- Two of these hold up the rear of an incubator's chamber, whose front hangs in the cabinet's frame. That makes 6,000 a year.
- Datum: the lower edge of the chamber's back, on its rear face. The back is 1 mm stainless 304, and its lowest 60 mm are free for a joint.
- The cabinet's floor sheet lies 93 mm below the datum. A 3.5 mm tapping screw comes up through it, 15 mm behind the rear face.
- Load: three shelves of 200 N, half of it at the back, on two struts: 600 / 2 / 2 = 150 N. The chamber's own weight adds roughly 20 N.
- The chamber reaches 80 °C while the floor stays near 20 °C. Little heat should leak down. The chamber is 250 mm deep and grows backward as it warms.
- Soft mineral wool behind can be notched.

This is a short leg that must carry 170 N and leak little heat. An L folded from 1.5 mm stainless 304 does it. It is laser-cut, and it welds readily to a chamber of the same steel.

The upright is 60 mm wide and laps 31 mm up the chamber's back for the spot welds. Its free 93 mm would buckle at about 9.9 x 200,000 x 16.9 / 93² = 3.9 kN, far above the load. At 80 °C it leaks 15 x 0.06 x 0.0015 x 60 / 0.093 = 0.9 W.

The chamber grows by 250 x 60 x 0.000017 = 0.26 mm. The thin upright bends with it, where a stiff block would strain the welds.

The foot turns back about 27 mm along the floor and has a 2.7 mm hole for the screw. In 1.5 mm sheet the screw forms its thread without a drawn collar.

The model, in OpenSCAD:

```openscad
// Strut. x runs from its middle, y backward and z up from the bench.
// The datum, the lower edge of the chamber's back on its rear face, lies at y = 341, z = 123.

$fn = 96;

SKIN = 1;
PLATE = 1.5;
UNDER = 30;
MID = 284;
FOOT = UNDER - PLATE;
PILOT = 2.7;
ROOM_H = 320;
ROOM_D = 250;
MOUTH = 90;
BACK = MOUTH + ROOM_D;

STRUT_SCREW = [0, BACK + 16, FOOT];

WIDTH = 60;
TOP = MID - ROOM_H / 2 + 30;
y = BACK + SKIN;                // outer face of the upright
END = y + PLATE / 2 + 26;       // free edge of the foot

function arc(c, r, from, to, steps = $fn / 4) =
    [for (i = [0 : steps])
        let (a = from + (to - from) * i / steps)
        c + r * [cos(a), sin(a)]];

module holes(places, d, reach = 8) {
    for (p = places)
        translate(p)
            cylinder(d = d, h = 2 * reach, center = true);
}

// The cut through the sheet, bent at an inside radius of so many thicknesses.
module section(t, inside = 1) {
    r = inside * t;
    bend = [y + t + r, UNDER + t + r];
    polygon(concat(
        arc(bend, r + t, 180, 270),
        [[END, UNDER], [END, UNDER + t]],
        arc(bend, r, 270, 180),
        [[y + t, TOP], [y, TOP]]
    ));
}

module strut() {
    difference() {
        rotate([90, 0, 90])
            linear_extrude(height = WIDTH, center = true)
                section(PLATE);
        holes([STRUT_SCREW], PILOT);
    }
}

strut();
```
